- Shows the operator's name on each side of a security robot; the operator sticks on the lettering, which needs 350 x 80 mm.
- Datum: the front one of two M5 screws, which stand level and 205 mm apart. They also hold the robot's plastic side cover to its frame, so they clamp through this part.
- The cover is flat from 92 mm ahead of the datum to 324 mm behind it, and up to 57 mm above it, but for the top rear corner: there the flat ends on a slant, from 324 mm behind and 41 mm above the datum to 316 mm behind and 57 mm above. Sensors begin 52 mm below.
- Sun, rain and washing, -10 to +55 °C.
- 200 a year, the same for left and right.

White cast acrylic stands sun and washing, and gives lettering film a smooth ground without paint. A laser cuts outline and holes in one go, so 3 mm sheet needs no tool.

The plate is 408 x 90 mm with 6 mm corners. That nearly fills the flat length and stays 15 mm above the sensors. The rounded top rear corner stays 1 mm inside the slant where the flat ends.

The two holes lie 8 mm below the middle line, which shifts the plate up, away from the sensors. The lettering must be set round the two screw heads. The holes are 6.5 mm for M5 screws. Between 20 and 55 °C acrylic grows about 0.3 mm more than an aluminium frame over 205 mm, and the holes' 0.75 mm play on each side takes that, as long as the sheet can slide under the heads. So the screws, which have a nylon locking patch, are tightened to only 1 N m more than the patch needs to turn, which pulls with about 1000 N and presses 27 MPa on the 38 mm² under each 9.5 mm button head. The 4 N m that is usual for M5 would press about 105 MPa, which holds the sheet fast and can crush or crack it.

The model, in build123d:

```python
"""Side sign.

The origin is the plate's middle, on one face; -x is the robot's front and y is up.
The datum, the front screw, is at (-115, -8). SIGN_X, SIGN_Z, POST_X and SHELF_TOP are places on the robot.
"""

from build123d import *

SIGN_L, SIGN_H, SIGN_T, SIGN_X, SIGN_Z = 408, 90, 3, -5, 468
FLANGE_SCREW = 22
POST_X = (-120, 85)
SHELF_TOP = 482
STAY_Z = SHELF_TOP - FLANGE_SCREW


def disc(d, z0, z1, at=((0, 0),), mode=Mode.ADD, plane=Plane.XY):
    with BuildSketch(plane.offset(min(z0, z1))) as outline:
        with Locations(*at):
            Circle(d / 2)
    extrude(outline.sketch, amount=abs(z1 - z0), dir=plane.z_dir, mode=mode)


def bore(d, z0, z1, at=((0, 0),), plane=Plane.XY):
    disc(d, z0, z1, at, Mode.SUBTRACT, plane)


def slab(length, width, z0, z1, radius=0, at=((0, 0),), mode=Mode.ADD, plane=Plane.XY):
    with BuildSketch(plane.offset(min(z0, z1))) as outline:
        with Locations(*at):
            RectangleRounded(length, width, radius) if radius else Rectangle(length, width)
    extrude(outline.sketch, amount=abs(z1 - z0), dir=plane.z_dir, mode=mode)


with BuildPart() as sign:
    slab(SIGN_L, SIGN_H, 0, SIGN_T, 6)
    bore(6.5, 0, SIGN_T, [(x - SIGN_X, STAY_Z - SIGN_Z) for x in POST_X])

result = sign.part
```
